- Cools the power transistors of a quadcopter's motor controller; 2,000 a year.
- Datum: centre of the board's four mounting holes, x across and y along the aircraft; z = 0 is the top of the soft adhesive thermal pads on the transistors.
- Twelve transistors, 5.9 x 5.1 mm, at x = ±14.2, y = ±3, ±9 and ±22.
- Gate drivers fill the strip between the two rows and must not be pressed.
- Silicone grommets, 6.4 mm across, stand at (±15.25, ±15.25) and rise past the sink. Live bus posts stand at (±10.4, ±15.5).
- A socket on the board above hangs down to z = 6.
- Air flows along y.
- The whole board gives off an estimated 22 W with all motors at their rating.
- Full thrust accelerates it at 78 m/s²; weight counts.

The section is constant along the airflow, so a length of extruded 6063 gives base and fins at once, and only the cut-outs need milling. Aluminium carries heat well at a weight of about 9 g. A climb at 78 m/s² against gravity presses it onto the pads with 0.8 N and does not pull on them, so their adhesive holds it without screws.

The piece is 33 mm wide and 50 mm long, enough to cover all twelve transistors lengthwise and nearly all of their width. Underneath, an arch 22 mm wide and 0.8 mm deep keeps the metal off the gate drivers, so it bears only on the two rows.

Eleven fins, 1 mm thick at 3.2 mm pitch, stand on a 2 mm base. The total height is 5 mm, which leaves 1 mm under the socket.

Four notches, 7.2 mm long, cut in to x = ±7.5. They clear the live bus posts and leave 0.4 mm on each side of a grommet, so the grommets locate the sink lengthwise while it is stuck down.

The part in CadQuery (millimetres):

```python
"""Heat sink. The fins run with the airflow. The notches clear the grommets, which locate it, and the bus posts."""

import cadquery as cq

CORNERS = [(1, -1), (-1, -1), (-1, 1), (1, 1)]  # front left, front right, rear right, rear left
STACK_PITCH = 30.5  # standard 30.5 mm M3 stack pattern
SINK_W, SINK_L, SINK_H, SINK_BASE, SINK_ARCH_W, SINK_ARCH_H = 33, 50, 5, 2, 22, 0.8
FINS, FIN_T, SINK_NOTCH_X, SINK_NOTCH_W, SINK_NOTCH_R = 11, 1, 7.5, 7.2, 1.6


def four(x, y):
    return [(sx * x, sy * y) for sx, sy in CORNERS]


def sink_body():
    """Across the heat sink: a foot on each row of MOSFETs, an arch over the gate drivers, and the fins."""
    return (
        cq.Workplane("XY")
        .box(SINK_W, SINK_L, SINK_BASE, centered=(True, True, False))
        .rarray((SINK_W - FIN_T) / (FINS - 1), 1, FINS, 1)
        .box(FIN_T, SINK_L, SINK_H, centered=(True, True, False))
        .cut(cq.Workplane("XY").box(SINK_ARCH_W, SINK_L, 2 * SINK_ARCH_H))
    )


notches = (
    cq.Workplane("XY")
    .pushPoints(four(SINK_W / 2, STACK_PITCH / 2))
    .rect(SINK_W - 2 * SINK_NOTCH_X, SINK_NOTCH_W)
    .extrude(SINK_H)
    .edges("|Z")
    .fillet(SINK_NOTCH_R)
)

result = sink_body().cut(notches)
```
